We need a plug for the outer end of a drone's arm that also carries the navigation lamp. Datum: the arm's end face and axis.

- The arm ends in an aluminium ring, 52 outside, bore 43; the bore runs on inward.
- Two M3 screws come in through the ring from opposite sides, 3.5 behind the end face, and reach to 17.7 from the axis.
- The lamp board is 44 in diameter and 1.6 thick, held by two 2.2 mm tapping screws, 17 either side of the axis.
- The clear lens is a cup, 52 outside, 47 inside and 9.5 deep, glued on over the board.
- Two 1.5 mm wires come from the arm, 4.2 apart.

The lamp must stay dry in rain and dust (IP65), from -10 to +40 °C. Loads are knocks only. Yearly need: 400.

The holder is full of small features on one axis: a spigot, a flange, a lens seat and two screw bosses. Moulding forms them all at once, and 400 a year over several years carries a simple mould. Glass-filled PA6 is stiff enough for thin walls and holds tapping screws.

The spigot is 42.6 in diameter and 12 long, with 0.2 of play all round in the bore. A 3.2 cross hole, drilled after moulding because it lies across the mould's pull, takes both side screws, which reach through its 2.5 wall. The 3 mm flange covers the ring's end face.

In front, a 46.8 seat 4 high centres the lens for gluing. The board rests on the seat's rim and on two bosses with 1.8 pilot holes.

The floor is closed but for two 1.5 holes, which the wires fill. They fill them size for size, with no squeeze, so by themselves they would let water creep from the arm into the lamp, and miss IP65. A bead of neutral-cure silicone, about 2 high, therefore seals both wires to the floor from the spigot's side. It bonds to the wires' silicone as well as to the clean nylon, and cures for a day before the holder goes into the arm. Faces along the axis taper slightly for release.

CAD program (CadQuery, mm):

```python
"""Lamp holder. Plugs the ring at the arm's end, whose two side screws reach into it; z = 0 is the ring's end face, and z points out of the arm."""

import math
import cadquery as cq


def tan(a):
    return math.tan(math.radians(a))


TUBE_D = 46
TUBE_WALL = 1.5
SLEEVE_D = 51
CLAMP_L = 104
CLAMP_D = 52
NOSE_L = 7
NOSE_SCREW_X = 55.5
TUBE_END, TUBE_BORE = CLAMP_L / 2, TUBE_D - 2 * TUBE_WALL
DRAFT = 1
NYLON_WALL = 2.5
HOLDER_D, HOLDER_T, HOLDER_SEAT_D, HOLDER_SEAT_L, HOLDER_SPIGOT_L, HOLDER_HOLE = CLAMP_D, 3, 47, 4, 12, 3.2
LAMP_SCREW_Y = 17
LAMP_PILOT_D = 1.8
LAMP_PILOT_L = 5.5
LAMP_BOSS_W = 5.4
LAMP_LEAD_D, LAMP_LEAD_X = 1.5, 2.1  # two silicone wires fill their holes in the holder's floor; a bead of silicone seals them on the spigot's side


def turned(profile):
    """A solid of revolution about z from (radius, z)."""
    return cq.Workplane("XZ").polyline(profile).close().revolve(360, (0, 0, 0), (0, 1, 0))


def across(d, x, z=0):
    """A hole along y."""
    return cq.Workplane("XZ").center(x, z).circle(d / 2).extrude(SLEEVE_D, both=True)


HOLDER_SPIGOT_R, HOLDER_FACE, HOLDER_HOLE_Z = TUBE_BORE / 2 - 0.2, HOLDER_T + HOLDER_SEAT_L, NOSE_SCREW_X - TUBE_END - NOSE_L


def holder_moulding():
    r, seat, lean = HOLDER_SPIGOT_R, HOLDER_SEAT_D / 2 - 0.1, tan(DRAFT) * 0.6
    tip, cup = r - HOLDER_SPIGOT_L * lean, seat - NYLON_WALL + 0.5
    body = turned([(0, 0), (r - NYLON_WALL, 0), (r - NYLON_WALL + 0.3, -HOLDER_SPIGOT_L), (tip - 0.8, -HOLDER_SPIGOT_L), (tip, 0.8 - HOLDER_SPIGOT_L), (r, 0), (HOLDER_D / 2, 0), (HOLDER_D / 2 - 0.15, HOLDER_T),
                   (seat, HOLDER_T), (seat - 0.05, HOLDER_FACE), (cup + 0.2, HOLDER_FACE), (cup, NYLON_WALL), (0, NYLON_WALL)])
    bosses = (
        cq.Workplane("XY")
        .workplane(offset=NYLON_WALL)
        .pushPoints([(0, s * (LAMP_SCREW_Y + seat - 3.5) / 2) for s in (-1, 1)])
        .slot2D(seat - 3.5 - LAMP_SCREW_Y + LAMP_BOSS_W, LAMP_BOSS_W, 90)
        .extrude(HOLDER_FACE - NYLON_WALL, taper=DRAFT)
    )
    pilots = (
        cq.Workplane("XY")
        .workplane(offset=HOLDER_FACE)
        .pushPoints([(0, -LAMP_SCREW_Y), (0, LAMP_SCREW_Y)])
        .circle(LAMP_PILOT_D / 2)
        .extrude(-LAMP_PILOT_L)
    )
    leads = (
        cq.Workplane("XY")
        .pushPoints([(-LAMP_LEAD_X, 0), (LAMP_LEAD_X, 0)])
        .circle(LAMP_LEAD_D / 2)
        .extrude(NYLON_WALL)
    )
    return body.union(bosses).cut(pilots).cut(leads)


result = holder_moulding().cut(across(HOLDER_HOLE, 0, HOLDER_HOLE_Z))
```
